When the dust bin of a robot vacuum is pulled out, its contents must not fall through the inlet. The inlet is 48 mm wide and 13 mm high, in a nearly upright plastic wall, and the part goes on the inside of that wall. There is flat wall for 9 mm above the opening and at least 2.5 mm at the sides and below. In use a fan of up to 8 kPa draws air and dirt inward; the way must open by about 70° and close by itself when the fan stops. Fluff, grit and damp dust pass all day, and a year's build takes 60,000.

A hinged door would need a pin and a spring, and fluff would jam both. A sheet of rubber does the same job by bending. I cut it from 0.5 mm natural rubber on a steel-rule die, which costs little to make and needs no mould.

The flap is 52 × 23 mm. It laps the opening by 2 mm at the sides and below, and reaches 8 mm above it. The top 5 mm are glued to the wall. The 3 mm between glue and opening, together with the free part below, bend as the hinge.

Bending so thin a sheet by 70° takes very little of the fan's 8 kPa. When the air stops, the rubber's own spring and weight lay it back on the wall. Corners of 1.5 mm radius leave no sharp tips to curl or lift.

The model, in build123d:

```python
"""Inlet flap. Glued along its upper edge, it lies on the dirt inlet until the air lifts it."""

from build123d import *

DRAFT = 0.6
FLAP = (52, 23, 0.5)


def rect(x0, x1, y0, y1, r=0):
    with BuildSketch() as sketch:
        with Locations(((x0 + x1) / 2, (y0 + y1) / 2)):
            RectangleRounded(abs(x1 - x0), abs(y1 - y0), r) if r else Rectangle(abs(x1 - x0), abs(y1 - y0))
    return sketch.sketch


def drafted(sketch, start, end, draft=DRAFT, on=Plane.XY):
    """The sketch drawn from start to end along the plane's normal, narrowing by the draft on its way."""
    solids = []
    for face in sketch.faces():
        face, way = face if face.normal_at().Z > 0 else -face, Vector(0, 0, abs(end - start))
        solid = Solid.extrude_taper(face, way, draft) if draft else Solid.extrude(face, way)
        solids.append(on.offset(start).location * (solid if end > start else solid.mirror(Plane.XY)))
    return solids


def pad(sketch, start, end, draft=DRAFT, on=Plane.XY):
    add(drafted(sketch, start, end, draft, on))


wide, high, thick = FLAP
with BuildPart() as flap:
    pad(rect(-wide / 2, wide / 2, -high, 0, 1.5), 0, thick, 0)

result = flap.part
```
